The robot's control board needs a carrier on the outside of a frame rail.

The board measures 180 × 80 mm. It has 3.2 mm holes at the corners of a 172 × 72 mm rectangle, and two more in the middle of the long sides. Take its centre as datum. The rail is a horizontal 20 mm slotted profile for M5, its slot 3 mm above the datum, and it runs past both ends. A 20 mm post stands under it, flush with its outer face, from the datum to 20 mm rearward. Solder tails on the board's back need 5 mm of air.

A crew member pushes plugs in with about 30 N; the lowest row is 31 mm below the datum. In front, another plate on the rail ends 96 mm from the datum. A deck lies 54 mm above. The place is hot, sandy and shaken by tracks. Ten robots a year, one carrier each.

A flat plate does this: 2 mm 5052, laser-cut and anodised black. It measures 186 × 86 mm, so it backs the whole board and still ends 3 mm short of the plate in front.

Six 4.2 mm holes match the board's pattern and take self-clinching M3 standoffs. The board can then be screwed on from outside, with no nut to hold behind the rail. Each hole is 7 mm from the edge, so that the sheet does not bulge when the standoff is pressed in. The middle pair stops the long board from bowing under a plug.

Two M5 holes, 90 mm apart and 3 mm above centre, fall on the rail's slot. Their heads sit under the board, so the plate goes on first.

Below the rail the post backs the plate near its middle; the rest stands free. A plug pushed in the lowest row loads the lower standoffs, 29 mm from the rail's edge: 30 × 29 = 870 N mm, which a 60 mm width carries at 22 MPa.

The model, in CadQuery:

```python
"""Control plate."""

import cadquery as cq

CLEAR = {3: 3.4, 4: 4.5, 5: 5.5, 6: 6.6, 8: 8.4}
TOP_Z = 246
SHEET_T = 2
CONTROL_HOLES = (172, 72)
CONTROL_AT = (-75, 243)
CONTROL_PLATE = (186, 86)
CONTROL_SCREW = 45


def corners(size):
    return [(sx * size[0] / 2, sy * size[1] / 2) for sx in (-1, 1) for sy in (-1, 1)]


CLINCH_D = 4.2
CONTROL_SCREWS = [(s * CONTROL_SCREW, TOP_Z - CONTROL_AT[1]) for s in (-1, 1)]
CONTROL_POSTS = corners(CONTROL_HOLES) + [(0, s * CONTROL_HOLES[1] / 2) for s in (-1, 1)]

result = (
    cq.Workplane("XY")
    .box(*CONTROL_PLATE, SHEET_T, centered=(True, True, False))
    .edges("|Z")
    .fillet(4)
    .faces(">Z")
    .workplane(origin=(0, 0, SHEET_T))
    .pushPoints(CONTROL_POSTS)
    .hole(CLINCH_D)  # self-clinching standoffs M3
    .faces(">Z")
    .workplane(origin=(0, 0, SHEET_T))
    .pushPoints(CONTROL_SCREWS)
    .hole(CLEAR[5])
)
```
